The base is the fixed frame of a two-finger gripper and sits on a NEMA 17 motor: 42.3 mm square, four M3 threads on a 31 mm square, a boss of 22 × 2 mm. Measured from the motor's axis and front face, two links pivot on M3 bolts 40 mm to each side and 10 mm up, in forks with a 20 mm gap. A carrier with arms 19.4 mm wide comes down and must land 13 mm up. A 12 mm screw collar turns in the middle, and a 1.5 mm key must reach its set screws from the rear, 5.7 mm up. At the front sits a microswitch of 12.8 × 5.8 × 6.5 mm, its two M2 holes 6.5 mm apart and 7.3 mm up, its middle 18.5 mm from the axis, its three terminals pointing down. Its lever reaches 7.4 mm to the left of its middle and, pressed right down, comes to 12.9 mm up. A stall with the gripper wide open lifts each pivot with 150 N and pulls it inward with 82 N. We build 200 a year, for indoor use beside a motor at up to 55 °C.

Bending of the two arms decides the shape. At the waist, 26 mm from the axis, 150 N × 14 mm and 82 N × 7.5 mm, with the 82 N of thrust, put 34 MPa into a bare 5 mm plate. A 10 mm wide rib, 13 mm high, brings that to about 9 MPa, and its top is also the carrier's landing. The ribs are rounded and blend into the plate. The plate round the central well has no rib and stays the weaker place.

I print it solid in PETG on its motor face, so the layers run along the arms; the pivots are drilled afterwards. That orientation also shapes the boss's seat, which closes at 45° from 22.3 to 19.4 mm and needs no support.

The pivot tongues are 19.4 mm wide, 0.3 mm clear on each side of the forks. The switch lies against a 4.2 mm wall with nut pockets behind, and two ledges between its terminals bear it from below. A shallow groove toward the rear clears the key.

The model, in build123d:

```python
"""Base."""

from build123d import *

MOTOR_SIDE = 42.3
FRONT_CAP_T = 8.5
STACK_T = 20.5
REAR_CAP_T = 9
MOTOR_L = FRONT_CAP_T + STACK_T + REAR_CAP_T
MOTOR_SQUARE = 31  # NEMA 17: four M3 holes
PILOT_D, PILOT_H = 22, 2  # NEMA 17 centring boss
M3_CLEAR, M2_CLEAR = 3.4, 2.2
PIVOT_HOLE = 3.2  # an M3 bolt runs in it
NUT = {2: (4, 1.6), 3: (5.5, 2.4)}  # ISO 4032: across flats, height
TRAP_PLAY = 0.3  # of a nut in its pocket
HEAD_ROOM_D = 6.2  # counterbore for an M3 head
LEAD_IN, EDGE_BREAK = 0.5, 0.3
REAR_T = 10
FACE_Z = REAR_T + MOTOR_L  # the motor's front face, from the back of the gripper; the base's own z = 0 lies on that face
BASE_PIVOT_X, BASE_PIVOT_H = 40, 10
TONGUE_W = 19.4
KNUCKLE_R = 5  # of base and carrier
PLATE_T = 5
PLATE_FRONT_X, PLATE_WAIST_X = 18, 26  # where the plate narrows to its arms
LANDING_H = 13  # the tops of both ribs and of the switch's seat: the carrier lands on them, closed
RIB_W, RIB_FROM, RIB_ROUND, RIB_BLEND = 10, 13.7, 3, 2
ARM_CHAMFER = 3
WELL_D = 19.4  # round the screw
PILOT_PLAY = 0.3
MOTOR_SCREW_SUNK = 0.8
KEY_GROOVE_D = 2.4  # lets a 1.5 key reach the set screws from the rear
SEAT_W, SEAT_FRONT, SEAT_WALL = 19.4, -19.4, 4.2
SEAT_FLOOR, SEAT_NOTCH_H = 1.6, 11.4  # pocket for the terminals, and the left wall under the lever
LEDGE_W = 2.6  # two ledges between the terminals bear the switch and part its leads
SWITCH_L = 12.8
SWITCH_T = 5.8
SWITCH_FOOT = -1.5
SWITCH_HOLES = 6.5
SWITCH_Y, SWITCH_H = -18.5, 7.3
TERMINAL_PITCH = 5.08
SEAT_Y = SWITCH_Y + SWITCH_T / 2
COLLAR_GAP = 1.2  # over the motor's boss: the collar stays clear when a stall pushes the motor's shaft back
SCREW_Z = FACE_Z + PILOT_H + COLLAR_GAP
COLLAR_L = 5
SET_SCREW_H = COLLAR_L / 2
BOTTOM = (Align.CENTER, Align.CENTER, Align.MIN)
TOP = (Align.CENTER, Align.CENTER, Align.MAX)
MOTOR_HOLES = [(x * MOTOR_SQUARE / 2, y * MOTOR_SQUARE / 2) for x in (-1, 1) for y in (-1, 1)]


def side_plane(y):
    """A sketch plane across the pivot bolts at y: its x is the piece's x, its y the piece's z, and it faces -y."""
    return Plane.XZ.offset(-y)


def nut_trap(d):
    """A hexagon with a corner along the sketch's y."""
    with BuildSketch() as trap:
        RegularPolygon((NUT[d][0] + TRAP_PLAY) / 2, 6, major_radius=False, rotation=90)
    return trap.sketch


def pivot_bore(width):
    """The hole of a cross bolt, along y, with a lead-in at each face."""
    radius, half = PIVOT_HOLE / 2, width / 2
    with BuildPart(mode=Mode.PRIVATE) as bore:
        with BuildSketch():
            Polygon((0, -half), (radius + EDGE_BREAK, -half), (radius, EDGE_BREAK - half), (radius, half - EDGE_BREAK), (radius + EDGE_BREAK, half), (0, half), align=None)
        revolve(axis=Axis.Y)
    return bore.part


half = [(PLATE_FRONT_X, MOTOR_SIDE / 2), (PLATE_WAIST_X, TONGUE_W / 2), (BASE_PIVOT_X, TONGUE_W / 2)]
right = [(x, -y) for x, y in half] + half[::-1]
with BuildPart() as base:
    # Motor plate with its two arms
    with BuildSketch():
        Polygon(*right, *[(-x, -y) for x, y in right], align=None)
    extrude(amount=PLATE_T)
    # A rounded rib on each arm, blended into the plate
    with BuildSketch(Plane.YZ.offset(RIB_FROM)) as rib:
        Rectangle(TONGUE_W, PLATE_T, align=(Align.CENTER, Align.MIN))
        Rectangle(RIB_W, LANDING_H, align=(Align.CENTER, Align.MIN))
        fillet(rib.vertices().group_by(Axis.Y)[1].sort_by(Axis.X)[1:3], RIB_BLEND)
        fillet(rib.vertices().group_by(Axis.Y)[-1], RIB_ROUND)
    mirror(extrude(amount=BASE_PIVOT_X - RIB_FROM), about=Plane.YZ)
    # Knuckles for the links
    with BuildSketch(Plane.XZ) as knuckles:
        with Locations((BASE_PIVOT_X, BASE_PIVOT_H / 2)):
            Rectangle(2 * KNUCKLE_R, BASE_PIVOT_H)
        chamfer(knuckles.vertices().group_by(Axis.X)[-1].sort_by(Axis.Y)[0], ARM_CHAMFER)
        with Locations((BASE_PIVOT_X, BASE_PIVOT_H)):
            Circle(KNUCKLE_R)
        mirror(about=Plane.YZ)
    extrude(amount=TONGUE_W / 2, both=True)
    with Locations((-BASE_PIVOT_X, 0, BASE_PIVOT_H), (BASE_PIVOT_X, 0, BASE_PIVOT_H)):
        add(pivot_bore(TONGUE_W), mode=Mode.SUBTRACT)
    # Seat of the home switch, with two nut traps behind it
    with Locations((0, (SEAT_FRONT + SEAT_Y + SEAT_WALL) / 2)):
        Box(SEAT_W, SEAT_Y + SEAT_WALL - SEAT_FRONT, LANDING_H, align=BOTTOM)
    with Locations((0, SEAT_Y, SEAT_FLOOR)):
        Box(SWITCH_L + 0.6, MOTOR_SIDE, LANDING_H, align=(Align.CENTER, Align.MAX, Align.MIN), mode=Mode.SUBTRACT)
    with Locations((0, SEAT_Y, SEAT_NOTCH_H)):
        Box(SEAT_W, MOTOR_SIDE, LANDING_H, align=(Align.MAX, Align.MAX, Align.MIN), mode=Mode.SUBTRACT)
    with Locations(*[(side * TERMINAL_PITCH / 2, SEAT_Y) for side in (-1, 1)]):
        Box(LEDGE_W, SEAT_Y - SEAT_FRONT, SWITCH_H + SWITCH_FOOT, align=(Align.CENTER, Align.MAX, Align.MIN))
    screws = [(x * SWITCH_HOLES / 2, SWITCH_H) for x in (-1, 1)]
    with BuildSketch(side_plane(SEAT_Y + SEAT_WALL)):
        with Locations(*screws):
            Circle(M2_CLEAR / 2)
    extrude(amount=SEAT_WALL, mode=Mode.SUBTRACT)
    with BuildSketch(side_plane(SEAT_Y + SEAT_WALL)):
        with Locations(*screws):
            add(nut_trap(2))
    extrude(amount=NUT[2][1], mode=Mode.SUBTRACT)
    # NEMA 17 face: the seat of the pilot narrows at 45 degrees to the well round the screw
    seat = (PILOT_D + PILOT_PLAY) / 2
    with BuildSketch(Plane.XZ):
        Polygon((0, 0), (seat + LEAD_IN, 0), (seat, LEAD_IN), (seat, PILOT_H + 0.2), (WELL_D / 2, PILOT_H + 0.2 + seat - WELL_D / 2), (WELL_D / 2, PLATE_T), (0, PLATE_T), align=None)
    revolve(axis=Axis.Z, mode=Mode.SUBTRACT)
    with Locations(*MOTOR_HOLES):
        Cylinder(M3_CLEAR / 2, PLATE_T, align=BOTTOM, mode=Mode.SUBTRACT)
        with Locations((0, 0, PLATE_T)):
            Cylinder(HEAD_ROOM_D / 2, MOTOR_SCREW_SUNK, align=TOP, mode=Mode.SUBTRACT)
    # Way for the key of the set screws
    with Locations(Location((0, 0, SCREW_Z + SET_SCREW_H - FACE_Z), (-90, 0, 0))):
        Cylinder(KEY_GROOVE_D / 2, MOTOR_SIDE, align=BOTTOM, mode=Mode.SUBTRACT)

result = base.part
```
